Eighteen 6 mm steel balls have to stay evenly spaced in a thrust bearing, and must not fall out while it is being assembled. They sit on a 60.4 mm circle; take the plane through their centres as datum. They are pushed in from the front, with the cage already round the inner ring, whose track stands inside them at 54.3 mm diameter.

Behind that plane, the inner ring's edge reaches out to 58.2 mm diameter and the outer ring starts at 66.4 mm. A cap closes the space 5.2 mm back. In front, the outer ring's track curves over the balls about 3 mm from the plane. The balls carry all of the thrust. Yours only goes round with them, at some 3,800 rpm when the engine does 7,000, in grease at -40 to 120 °C. We build 100,000 bearings a year.

With no thrust to carry, the cage can be moulded in PA6-GF30. Turning loads it little: the rim moves at 12 m/s, and density times speed squared is 1,400 × 12² = 0.2 MPa.

A ring 2 mm thick, and 1.4 mm where the pockets dip into it, runs behind the balls, 59.2 to 63.2 mm in diameter, so it clears the inner ring's edge by 0.5 mm. From it, two thin horns rise round each ball to 1.7 mm past the ball's centre. The pocket has 0.1 mm of play round the ball. Its throat is about 5.8 mm wide, so each horn bends 0.1 mm to let the ball in and then keeps it from coming back out. Towards the axis the pocket is 6.06 mm wide, so there only the inner ring holds the ball: the cage and balls must not be lifted off it.

The horns are only about 0.8 mm thick, so they can also spring off the mould's cores while warm. These are 6.2 mm across, and bend each horn 0.2 mm. Open pockets also let the grease reach the balls.

CAD program (FreeCAD, mm):

```python
"""Cage. A back ring with two thin horns round each ball, which spring over it.

z = 0 is the bearing's front face, 7.94 mm in front of the balls' centres; +Z points to the front.
"""

import math

import FreeCAD as App
import Part
from FreeCAD import Vector

GRIND = 0.1  # grinding stock
RING_R = 35
RING_T = 1.9
BALL_D, BALLS, CONTACT, TRACK_R = 6, 18, 35, 3.1
BEND_R = TRACK_R - GRIND
OUTER_TRACK = Vector(RING_R - RING_T - BEND_R, -8, 0)  # centre of the outer track's arc
SHIFT = Vector(math.cos(math.radians(CONTACT)), math.sin(math.radians(CONTACT)), 0) * (TRACK_R - BALL_D / 2)
BALL = OUTER_TRACK + SHIFT
CAGE_R, CAGE_Z, CAGE_BACK, BALL_PLAY, CLAW, HORN = (29.6, 31.6), (-12.4, -6.2), 2, 0.1, 0.1, 0.8


def polar_array(shape):
    """Copies of shape about Z, one for each ball."""
    return [shape.rotated(Vector(0, 0, 0), Vector(0, 0, 1), i * 360 / BALLS) for i in range(BALLS)]


(r0, r1), (z0, z1), pocket_r, mouth = CAGE_R, CAGE_Z, BALL_D / 2 + BALL_PLAY, BALL_D / 2 - CLAW

base = Vector(0, 0, z0)
back = Part.makeCylinder(r1 + 1, CAGE_BACK, base)
horn = Part.makeCone(pocket_r + HORN + 0.15, pocket_r + HORN - 0.05, z1 - z0, Vector(BALL.x, 0, z0))
envelope = Part.makeCone(r1, r1 - 0.1, z1 - z0, base).cut(Part.makeCone(r0, r0 + 0.1, z1 - z0, base))

centre = Vector(BALL.x, 0, BALL.y)
pocket = Part.makeSphere(pocket_r, centre)
opening = Part.makeCone(mouth - 0.04, mouth + 0.06, BALL_D / 2, centre)

cage = back.fuse(polar_array(horn)).removeSplitter()
cage = cage.common(envelope)
cage = cage.cut(polar_array(pocket))
cage = cage.cut(polar_array(opening)).removeSplitter()

result = cage
Part.show(result)
```
